- Provides a flat, firm mounting for an emergency stop button in the curved back of a robot.
- Datum: the centre of a 40 mm round hole in the back shell, and the plane that touches the shell's outer surface there.
- Shell: plastic, 3 mm thick, curved at roughly 180 mm radius in plan. The part must not cover its painted outside.
- Button: a 22 mm threaded body, a 29.5 mm collar in front and a 29 mm fixing ring behind. It is drawn for a 2 mm panel and accepts up to 5 mm.
- The button's contact unit begins 13 mm behind the datum plane.
- Load: a hard slap, taken as 100 N inward.
- Indoors, in plain view.
- 40 needed each year.

The button's collar needs a flat seat, which the curved shell cannot give. This ring fills the hole with a flat face 39.4 mm across, leaving a 0.3 mm gap all round. It is ABS, printed on that face, which guests see, and painted.

Behind the shell it widens to 56 mm. This flange follows the shell's inner surface with a 0.15 mm glue line and ends 9 mm behind the front, clear of the contact unit.

A slap pulls the flange away from the shell, so the glue is in tension. The ring from 40 to 56 mm has 1,200 mm², and 100 N gives 0.08 MPa.

A 34 mm pocket from behind leaves a 2 mm panel with a 22.3 mm hole and makes room for the 29 mm fixing ring.

CAD program (CadQuery, mm):

```python
"""Stop bezel."""

import math
import cadquery as cq

SKIN = 3  # wall of the formed shells
BOND = 0.15  # glue line
BODY = [(10, 213, 213, 179), (27, 220, 220, 192), (60, 231, 231, 212), (110, 240, 240, 231), (170, 242, 242, 241), (222, 239, 239, 239), (250, 235, 235, 235),
        (330, 210, 220, 215), (430, 172, 192, 182), (490, 140, 164, 152), (540, 106, 131, 119), (560, 91, 116, 104)]
STOP_PANEL = 2  # panel thickness that it is drawn for
STOP_TURN, STOP_Z, STOP_HOLE = 160, 415, 40  # behind the left shoulder


def smooth(rows, at):
    """The row at that place, on curves that pass through the given rows."""
    k = min(max(sum(r[0] <= at for r in rows) - 1, 0), len(rows) - 2)

    def slope(i, c):
        a, b, d = rows[max(i - 1, 0)], rows[i], rows[min(i + 1, len(rows) - 1)]
        if a is b or b is d:
            return (d[c] - a[c]) / (d[0] - a[0])
        return ((b[c] - a[c]) / (b[0] - a[0]) * (d[0] - b[0]) + (d[c] - b[c]) / (d[0] - b[0]) * (b[0] - a[0])) / (d[0] - a[0])

    h = rows[k + 1][0] - rows[k][0]
    t = (at - rows[k][0]) / h
    return [(1 + 2 * t) * (1 - t) ** 2 * rows[k][c] + t * (1 - t) ** 2 * h * slope(k, c) + t * t * (3 - 2 * t) * rows[k + 1][c] + t * t * (t - 1) * h * slope(k + 1, c) for c in range(1, len(rows[0]))]


def cos(degrees):
    return math.cos(math.radians(degrees))


def sin(degrees):
    return math.sin(math.radians(degrees))


def egg(turn, z):
    """A point of the body's skin, so many degrees from the front."""
    front, back, wide = smooth(BODY, z)
    return cq.Vector((front if cos(turn) > 0 else back) * cos(turn), wide * sin(turn), z)


def egg_normal(turn, z):
    return (egg(turn + 0.2, z) - egg(turn - 0.2, z)).cross(egg(turn, z + 1) - egg(turn, z - 1)).normalized()


def egg_point(turn, z, depth):
    """The point at height z that lies depth under the skin."""
    at = z
    for _ in range(3):
        at = z + depth * egg_normal(turn, at).z
    point = egg(turn, at) - egg_normal(turn, at) * depth
    return cq.Vector(point.x, point.y, z)


def egg_plane(turn, z):
    """The plane that touches the skin there: z out of it, x level."""
    out = egg_normal(turn, z)
    return cq.Plane(egg(turn, z), cq.Vector(0, 0, 1).cross(out), out)


def egg_body(z0, z1, depth, first, last):
    """The body between two heights and two bearings, depth under the skin."""
    levels, steps = max(round((z1 - z0) / 36), 3), max(round((last - first) / 10), 6)
    sections = []
    for z in (z0 + (z1 - z0) * k / levels for k in range(levels + 1)):
        points = [egg_point(first + (last - first) * k / steps, z, depth) for k in range(steps + 1)]
        curve = cq.Edge.makeSpline(points, parameters=list(range(steps + 1)))
        chord = cq.Edge.makeLine(points[-1], points[0])
        sections.append(cq.Wire.assembleEdges([curve, chord]))
    return cq.Solid.makeLoft(sections)


def rod(d, z0, z1):
    """A round boss between two heights."""
    return cq.Workplane("XY", origin=(0, 0, z0)).circle(d / 2).extrude(z1 - z0)


STOP_PLANE = egg_plane(STOP_TURN, STOP_Z)

body = egg_body(STOP_Z - 50, STOP_Z + 50, SKIN + BOND, STOP_TURN - 40, STOP_TURN + 40)

result = (
    rod(STOP_HOLE + 16, -9, 0)
    .intersect(cq.Workplane(obj=body.moved(cq.Location(STOP_PLANE).inverse)))
    .union(rod(STOP_HOLE - 0.6, -9, 0))
    .cut(rod(STOP_HOLE - 6, -9, -STOP_PANEL))
    .cut(rod(22.3, -9, 0))
)
```
